A palm-sized toy quadcopter needs its visible top cover, 200,000 a year, which also holds the four motors and takes a 50 N fingertip press in the middle. Taking the centre of the X-shaped flight board's upper face as datum (x to the tail, z up), the motors stand 22.5 mm out on the diagonals: 6 mm cans with a shoulder at z 2.8 mm and a 4.1 mm nose above it, while 2.7 mm propeller hubs turn from z 3.9 up and blades from z 6.0. The 0.8 mm board is edged by four 14.8 mm radii centred 24.6 mm out on x and y, and by 4.55 mm radii round the motors; it has 3 mm holes 14.4 mm along the diagonals, through which 1 mm thread-forming screws rise to z 1.3; the lower shell has 3 mm recesses there down to z −1.8, and spring loops of 4.9 mm inside radius round each motor axis, their openings ending at z 1.1. A charge socket 3.2 mm wide and 2.5 mm high has its mouth at x 9.8 and is 5.2 mm long; its solder lugs span 6 mm across, from x 6.7 to 8.1.

I mould it in ABS, which is tough and takes the red paint, as a 1 mm dome whose rim sits on the board and passes the fingertip's load into it.

Each motor enters a 6.1 mm bore with six ribs reaching in to 5.8 mm. The ribs crush on the can, so the grip tolerates small errors in either diameter. A lip at z 2.8 stops the shoulder and takes the lift; its 4.4 mm mouth clears the nose and the turning hub. The collars end at z 4.4, 1.6 mm under the blades.

Four 2.8 mm spigots pass through the board into the lower shell and locate both. They end at z −1.6, which lets each screw reach 2.9 mm into a 0.8 mm pilot. A lug beside each motor reaches 5.15 mm from the axis, so a loop catches by 0.25 mm; it is 0.9 mm high, which leaves 0.2 mm of play. A hood at the tail covers the socket and is open to the rear for the plug.

The part in build123d (millimetres):

```python
"""Canopy. Here z = 0 lies 11.6 mm below the flight board's upper face, which is at DECK_Z."""

import functools
import math
from build123d import *

DIAGONAL = 45
ARM = DIAGONAL / 2
ARM_ANGLES = (45, 135, 225, 315)
WAIST = 19.6
SIDE_R = 14.8
SIDE_CENTRE = WAIST / 2 + SIDE_R
POD_R, NECK_R = 4.55, 1
WALL = 0.9  # the thinnest wall that fills in ABS
CANOPY_WALL = 1
DRAFT = 1.5
BOARD_Z, BOARD_T = 10.8, 0.8
DECK_Z = BOARD_Z + BOARD_T
CANOPY_FORM = (4, 3.4, 0.75)  # rise in the middle, rise toward the pods, fullness
SHOULDER_R, SHOULDER_Z = 4.25, 14.4
COLLAR_R, COLLAR_TOP_R, COLLAR_Z = 3.65, 3.4, 16
MOUTH_R, MOUTH_ROUND = 2.2, 0.45
LUG_W, LUG_R, LUG_H = 2.8, 5.15, 0.9
HOOD_W, HOOD_Z = 5.3, 15.15  # wide enough for a full wall beside the socket
STEP_W, STEP_Z = 8.4, 14.1
HOOD_FROM, HOOD_TO = 4.5, 10
SCREW_AT, SCREW_Z = 14.4, 8.9  # along the arm, and the head's seat
SCREW_L = 4
PILOT_D = 0.8
SPIGOT_D, SPIGOT_H = 2.8, 1.6
CANOPY_BOSS_D = 3.6
CANOPY_WEB = (SCREW_AT - 0.5, SCREW_AT + 0.5)
MOTOR_L = 12
MOTOR_Z = 3.1
SEAT_D, SEAT_RIB_D, SEAT_RIBS = 6.1, 5.8, 6  # the can crushes the ribs
NOSE_H = 0.7
SEAT_Z = MOTOR_Z + MOTOR_L - NOSE_H
SOCKET_X = 9.8  # its mouth
SOCKET_L, SOCKET_W, SOCKET_H = 5.2, 3.2, 2.5
UP = (Align.CENTER, Align.CENTER, Align.MIN)
DOWN = (Align.CENTER, Align.CENTER, Align.MAX)


def polar(r, angle, z=0.0):
    return Vector(r * math.cos(math.radians(angle)), r * math.sin(math.radians(angle)), z)


def on_arms(along, z=0.0):
    """A place on each arm, with x pointing outward."""
    return [Location(polar(along, angle, z), angle) for angle in ARM_ANGLES]


def crown(p, form, inset):
    """Height of a shell over its rim: oval across the arms, domed in the middle, and leaning in at the rim for draft."""
    middle, outer, fullness = form
    lean = 0.1
    depths = [max(math.hypot(p.X - c.X, p.Y - c.Y) - SIDE_R - inset, 1e-9) for c in (polar(SIDE_CENTRE, a) for a in range(0, 360, 90))]
    swell = lambda depth: math.sqrt(depth + lean**2) - lean
    share = swell(1 / sum(1 / d for d in depths)) / swell((WAIST / 2 - inset) / 4)
    outward = math.sin(math.pi / 2 * math.hypot(p.X, p.Y) / (ARM - 2)) ** 2
    return (middle + (outer - middle) * outward - inset) * math.tanh(fullness * share) / math.tanh(fullness)


@functools.cache
def cushion(form, inset, z, way):
    """The X-shaped body of a shell on the level z, bulging up (way 1) or down (-1). One eighth is lofted through sections that fan out from the centre of a side's arc."""
    centre, fan, count, steps = Vector(SIDE_CENTRE, 0, z), 55, 16, 8
    sections = []
    for k in range(count + 1):
        angle = fan * k / count * (0.5 + 0.5 * k / count)
        reach = SIDE_CENTRE * math.sin(math.pi / 4) / math.sin(math.radians(45 + angle)) - SIDE_R - inset

        def point(q):
            p = centre + polar(SIDE_R + inset + reach * q * (q + 0.15) / 1.15, 180 - angle)
            return p + Vector(0, 0, way * crown(p, form, inset) * (q > 0))

        ends = [(point(0.001) - point(0)) * 1000, (point(1) - point(0.999)) * 1000]
        places = [i / steps for i in range(steps + 1)]
        sections.append(Edge.make_spline([point(q) for q in places], ends, parameters=places, scale=False))
    skin = Shell.make_loft([Wire([s]) for s in sections]).face()
    rim = min(skin.edges(), key=lambda e: abs(e.position_at(0.5).Z - z))
    tip, ridge = sections[-1].position_at(0), sections[-1].position_at(1)
    under = Vector(ridge.X, ridge.Y, z)
    end = Face(Wire([sections[-1], Edge.make_line(ridge, under), Edge.make_line(under, tip)]))
    eight = lambda shape: [s.rotate(Axis.Z, a) for s in (shape, shape.mirror(Plane.XZ)) for a in range(0, 360, 90)]
    floor = Face(Wire([*eight(rim), *eight(Edge.make_line(under, tip))]))
    return Solid(Shell([*eight(skin), *eight(end), floor])).fix()


def room(form, wall, z, way, web):
    """The hollow of a shell, less a web across each arm at its screw."""
    with BuildPart() as part:
        add(cushion(form, wall, z, way))
        with BuildSketch(Plane.XY.offset(z - 0.1 * way)):
            with Locations(*on_arms(sum(web) / 2)):
                Rectangle(web[1] - web[0], 9)
        extrude(amount=6 * way, taper=-DRAFT, mode=Mode.SUBTRACT)
    return part.part


@functools.cache
def pod():
    """The stepped collar over a motor."""
    with BuildPart() as part:
        with BuildSketch(Plane.XZ) as profile:
            Polygon((0, DECK_Z), (POD_R, DECK_Z), (SHOULDER_R, SHOULDER_Z - 0.4), (COLLAR_R, SHOULDER_Z + 0.2), (COLLAR_TOP_R, COLLAR_Z), (0, COLLAR_Z), align=None)
            for r, radius in ((SHOULDER_R, 1.3), (COLLAR_R, 0.35), (COLLAR_TOP_R, 0.5)):
                fillet([v for v in profile.vertices() if abs(v.X - r) < 0.001], radius)
        revolve(axis=Axis.Z)
    return part.part


def crush_ribs(tip_d, count, depth):
    """Vee ribs that point into a bore."""
    with BuildSketch() as ribs:
        with PolarLocations(tip_d / 2, count):
            Polygon((0, 0), (depth, -depth), (depth, depth), align=None)
    return ribs.sketch


@functools.cache
def motor_seat():
    """The motor's ribbed push fit with its lead-in, the lip that it stops against, and the rounded mouth."""
    r, top = SEAT_D / 2, SEAT_Z
    with BuildPart() as part:
        with BuildSketch(Plane.XZ):
            with BuildLine():
                rim, throat = (MOUTH_R + MOUTH_ROUND, COLLAR_Z), (MOUTH_R, COLLAR_Z - MOUTH_ROUND)
                Polyline(rim, (0, COLLAR_Z), (0, DECK_Z), (r + 0.4, DECK_Z), (r + 0.05, DECK_Z + 0.6), (r, top), (MOUTH_R - 0.05, top), throat)
                RadiusArc(throat, rim, MOUTH_ROUND + 0.05)
            make_face()
        revolve(axis=Axis.Z)
        extrude(Pos(Z=DECK_Z) * crush_ribs(SEAT_RIB_D, SEAT_RIBS, 0.35), amount=top - DECK_Z, mode=Mode.SUBTRACT)
        with Locations((0, 0, DECK_Z)):
            Cone(r + 0.3, SEAT_RIB_D / 2 - 0.1, 1, align=UP)
    return part.part


def socket_pocket():
    """Room under the hood for the socket and its solder lugs, open to the rear."""
    with BuildPart() as part:
        with BuildSketch(Plane.XY.offset(DECK_Z)):
            with Locations((SOCKET_X - SOCKET_L - 0.5, 0)):
                Rectangle(SOCKET_L + 1.5, SOCKET_W + 0.3, align=(Align.MIN, Align.CENTER))
        extrude(amount=SOCKET_H + 0.05, taper=1)
        with BuildSketch(Plane.XY.offset(DECK_Z)):
            with Locations((HOOD_TO - 0.1 - WALL, 0)):
                Rectangle(3, STEP_W - 2 * WALL, align=(Align.MAX, Align.CENTER))
        lugs = extrude(amount=STEP_Z - CANOPY_WALL - DECK_Z, taper=DRAFT, mode=Mode.PRIVATE)
        add(lugs.fillet(0.7, lugs.edges().group_by(Axis.Z)[-1].filter_by(Axis.X)))
    return part.part


@functools.cache
def make_canopy():
    with BuildPart() as hood:
        for width, top, back in ((HOOD_W, HOOD_Z, HOOD_TO), (STEP_W, STEP_Z, HOOD_TO - 0.1)):
            with BuildSketch(Plane.XY.offset(DECK_Z)):
                with Locations((back, 0)):
                    Rectangle(back - HOOD_FROM, width, align=(Align.MAX, Align.CENTER))
            block = extrude(amount=top - DECK_Z, taper=DRAFT, mode=Mode.PRIVATE)
            add(block.fillet(0.25, block.edges().group_by(Axis.Z)[-1]))
    with BuildPart() as hollow:
        add(room(CANOPY_FORM, CANOPY_WALL, DECK_Z, 1, CANOPY_WEB))
        with Locations(*on_arms(SCREW_AT, DECK_Z)):
            Cone(CANOPY_BOSS_D / 2, CANOPY_BOSS_D / 2 + 0.05, 3, align=UP, mode=Mode.SUBTRACT)
        with Locations(*on_arms(ARM, DECK_Z)):
            Cone(POD_R - 0.2, POD_R - 0.5, SEAT_Z - DECK_Z, align=UP, mode=Mode.SUBTRACT)
    with BuildPart() as part:
        add(cushion(CANOPY_FORM, 0, DECK_Z, 1))
        with Locations(*on_arms(ARM)):
            add(pod())
        fillet([e for e in part.edges().filter_by(GeomType.BSPLINE) if e.center().Z > DECK_Z + 0.1 and math.hypot(e.center().X, e.center().Y) > ARM - POD_R - 0.2], NECK_R)
        add(hood.part)
        add(hollow.part, mode=Mode.SUBTRACT)
        add(socket_pocket(), mode=Mode.SUBTRACT)
        # Lugs for the clips
        with BuildSketch(Plane.XY.offset(DECK_Z)):
            with BuildSketch(mode=Mode.PRIVATE) as lug:
                Circle(LUG_R)
                with Locations((LUG_R, 0)):
                    Rectangle(3, LUG_W, mode=Mode.INTERSECT)
                fillet(lug.vertices().group_by(Axis.X)[-1], 0.4)
            with Locations(*on_arms(ARM)):
                add(lug.sketch)
        extrude(amount=LUG_H)
        with Locations(*on_arms(ARM)):
            add(motor_seat(), mode=Mode.SUBTRACT)
        # Spigots that locate board and lower shell, with the screws' pilot holes
        spigot = Cone(SPIGOT_D / 2 - 0.03, SPIGOT_D / 2, SPIGOT_H, align=DOWN, mode=Mode.PRIVATE)
        with Locations(*on_arms(SCREW_AT, DECK_Z)):
            add(spigot.chamfer(0.2, None, spigot.edges().sort_by(Axis.Z)[:1]))
        with Locations(*on_arms(SCREW_AT, DECK_Z - SPIGOT_H)):
            Cylinder(PILOT_D / 2, SCREW_Z + SCREW_L + 0.5 - DECK_Z + SPIGOT_H, align=UP, mode=Mode.SUBTRACT)
            Cone(PILOT_D / 2 + 0.12, PILOT_D / 2, 0.2, align=UP, mode=Mode.SUBTRACT)
    return part.part


result = make_canopy()
```
